- Carries two pneumatic grippers back to back on a robot's tool adapter.
- Datum: the post's foot, on the tool axis.
- Adapter: a slot 24.1 mm wide and 1 mm deep, with two holes for M6 at 8.5 mm on each side of the axis, along the slot.
- Grippers: centred 65 mm above the foot, 100 mm long, 58 mm wide at the middle and 32 mm at the ends. Each has two M5 screws 23 mm either side of centre, reaching 10 mm into the post, and two 4 mm pins 26 mm above and below centre.
- A hose bracket needs two M4 threads on one narrow edge, 8 and 18 mm above the foot and 2 mm off the edge's middle.
- At the free end, on the axis: an M8 × 1 bolt that pushes workpieces into a chuck.
- Load: 100 N at the grippers' centre, any direction. Coolant splash.
- Quantity: 1,000 a year.

Bending is small: 100 N × 65 mm on a foot of 24 × 42 mm gives under 2 N/mm². The screws set the thickness. Both grippers share the same two M5 holes, tapped right through, and their screws enter 10 mm from each side. At 24 mm thick, 4 mm stays free between the tips.

The outline is 42 mm wide at the foot, widens to 58 mm at the grippers' middle and narrows to 32 mm at the tip. It follows the gripper bodies there, so the M5 holes keep 3.5 mm of metal outside them and no corner sticks out to catch. A 25 mm window between the screws takes out weight.

I saw it from 6061-T6 flat bar and mill the profile. Pin holes are reamed from both faces. The M6 threads in the foot and the M8 × 1 thread in the tip lie on the centre plane, so a push on the bolt runs straight into the adapter.

CAD program (CadQuery, mm):

```python
"""Gripper post."""

import cadquery as cq

DOWEL_PRESS = 0.02
PITCH = {2.5: 0.45, 3: 0.5, 4: 0.7, 5: 0.8, 6: 1, 8: 1}  # M8 is the fine thread of the bolt at the free end
TAP_DRILL = {2.5: 2.05, 3: 2.5, 4: 3.3, 5: 4.2, 6: 5, 8: 7}
ADAPTER_T = 12
POST_SCREWS = 17
POST, POST_SEAT, POST_WAIST = (24, 42, 117), 1, 28
POST_WINDOW = 25
GRIPPER_AT, GRIPPER, GRIPPER_END_W, GRIPPER_FLAT = 76, (100, 58, 44), 32, 20
GRIPPER_SCREWS = ((0, 23), (0, -23))
GRIPPER_PINS = ((26, 0), (-26, 0))
BRACKET = (20, 50, 20)
BRACKET_AT = 3
BRACKET_SCREWS = ((12, 5), (12, 15))


def spun(points, plane, side):
    """Cutters that run down -z of the plane, one at each point."""
    cutter = cq.Workplane("XZ").polyline([(0, 0), *side]).close().revolve(360, (0, 0), (0, 1)).val()
    return cq.Workplane(plane).pushPoints(points).eachpoint(lambda loc: cutter.moved(loc), True)


def tapped(size, points, plane, thread):
    mouth, r = size / 2, TAP_DRILL[size] / 2
    depth = thread + 2 * PITCH[size]
    return spun(points, plane, [(mouth, 0), (mouth, -thread), (r, -thread), (r, -depth), (0, -depth - 0.6 * r)])


def reamed(d, points, plane, depth):
    r, drilled = d / 2, depth + 1
    return spun(points, plane, [(r, 0), (r, -drilled), (0, -drilled - 0.6 * r)])


POST_Z = ADAPTER_T - POST_SEAT
middle = GRIPPER_AT - POST_Z

# It widens to the grippers' outline.
side = [
    (POST[1] / 2, 0),
    (POST[1] / 2, POST_WAIST),
    (GRIPPER[1] / 2, middle - GRIPPER_FLAT / 2),
    (GRIPPER[1] / 2, middle + GRIPPER_FLAT / 2),
    (GRIPPER_END_W / 2, POST[2]),
]
post = (
    cq.Workplane("YZ")
    .polyline(side + [(-y, z) for y, z in side[::-1]])
    .close()
    .extrude(POST[0] / 2, both=True)
    .edges(cq.selectors.BoxSelector((-1, -POST[1], POST_WAIST - 1), (1, POST[1], POST_WAIST + 1)))
    .fillet(20)
)

# Screws at both ends
bottom = cq.Plane(origin=(0, 0, 0), xDir=(1, 0, 0), normal=(0, 0, -1))
top = cq.Plane(origin=(0, 0, POST[2]), xDir=(1, 0, 0), normal=(0, 0, 1))
post = post.cut(tapped(6, [(0, POST_SCREWS / 2), (0, -POST_SCREWS / 2)], bottom, 14))
post = post.cut(tapped(8, [(0, 0)], top, 16))

# Window and gripper screws, right through
window = cq.Workplane("YZ", origin=(0, 0, middle)).circle(POST_WINDOW / 2).extrude(POST[0], both=True)
screws = (
    cq.Workplane("YZ", origin=(0, 0, middle))
    .pushPoints([(y, x) for x, y in GRIPPER_SCREWS])
    .circle(5 / 2)
    .extrude(POST[0], both=True)
)
post = post.cut(window).cut(screws)

# Gripper pins
for sign in (1, -1):
    seat = cq.Plane(origin=(sign * POST[0] / 2, 0, middle), xDir=(0, 0, 1), normal=(sign, 0, 0))
    post = post.cut(reamed(4 - DOWEL_PRESS, GRIPPER_PINS, seat, 6))

# Bracket screws
bracket_seat = cq.Plane(origin=(-BRACKET[0] / 2, POST[1] / 2, BRACKET_AT), xDir=(1, 0, 0), normal=(0, 1, 0))
post = post.cut(tapped(4, [(x, -z) for x, z in BRACKET_SCREWS], bracket_seat, 7))

result = post
```
